A swivelling yoke carries an angle scale on a drum, and the carriage below it needs a fixed mark to read that scale at 55° from the carriage's x axis. With the swivel axis and the underside of the carriage plate as datum, the plate's end face lies at x = 75 mm, is 16 mm high and is free from y = 110 to 195 mm; the drum's outside radius is 152 mm, and its ticks start at z = 19 mm and are 5 or 8 mm tall. The yoke sweeps over everything at z = 28 mm, and the mark bears no load; it stands indoors, where saline may be splashed. A single piece is made each year.

The reading point at 55° lies about 12 mm in front of the end face, which the drum overhangs there, so the mark has to reach in sideways from a foot beside the drum.

I mill it from one aluminium block, 13 mm thick and 26 mm high, with a 36 mm wide back. Its front runs 9.3 mm past the back and ends in a knife edge with a 0.4 mm land. The sloping face behind the edge follows the drum, with just over 1 mm between them at the edge: close enough to read without parallax, and free of rubbing.

The top stands at z = 26 mm, beside nearly the whole height of the ticks and 2 mm under the yoke.

Two M4 cap screws, 20 mm apart at half the plate's thickness, are sunk in counterbores. The wedge is milled with the block on edge, and the holes with it on its back.

The model, in build123d:

```python
"""Index block. Lying on its back; its y is upward in the product, its x runs along the product's y, and its z along the product's x.
The origin, midway along the back's lower edge, stands at x = 75, y = 153, z = 0 from the swivel axis and the carriage plate's underside. The swivel's scale is read at its knife edge."""

import math
from build123d import *

CLEAR = {3: 3.4, 4: 4.5, 5: 5.5, 6: 6.6, 8: 9, 10: 11, 12: 13.5}
COUNTERBORE = {3: 6.5, 4: 8, 5: 10, 6: 11, 8: 15}
CARRIAGE_L = 150
CARRIAGE_T = 16
INDEX_BLOCK, INDEX_Y, INDEX_ANGLE, INDEX_EDGE = (13, 36, 26), 153, 55, 0.4
DOWN = (Align.CENTER, Align.CENTER, Align.MAX)


def on_top(points, z):
    return [Pos(x, y, z) for x, y in points]


def drilled(d, depth):
    Cylinder(d / 2, depth, align=DOWN, mode=Mode.SUBTRACT)


def counterbored(d, sunk, depth):
    drilled(CLEAR[d], depth)
    drilled(COUNTERBORE[d], sunk)


INDEX_SCREWS = [(side * 10, CARRIAGE_T / 2) for side in (-1, 1)]

thick, width, height = INDEX_BLOCK
edge = (CARRIAGE_L / 2 + thick) * math.tan(math.radians(INDEX_ANGLE)) - INDEX_Y
with BuildPart() as block:
    with BuildSketch(Plane.XZ):
        Polygon((-width / 2, 0), (width / 2, 0), (width / 2, thick), (edge, thick), (edge, thick - INDEX_EDGE), align=None)
    extrude(amount=-height)
    with Locations(*on_top(INDEX_SCREWS, thick)):
        counterbored(4, 4.5, thick)

result = block.part
```
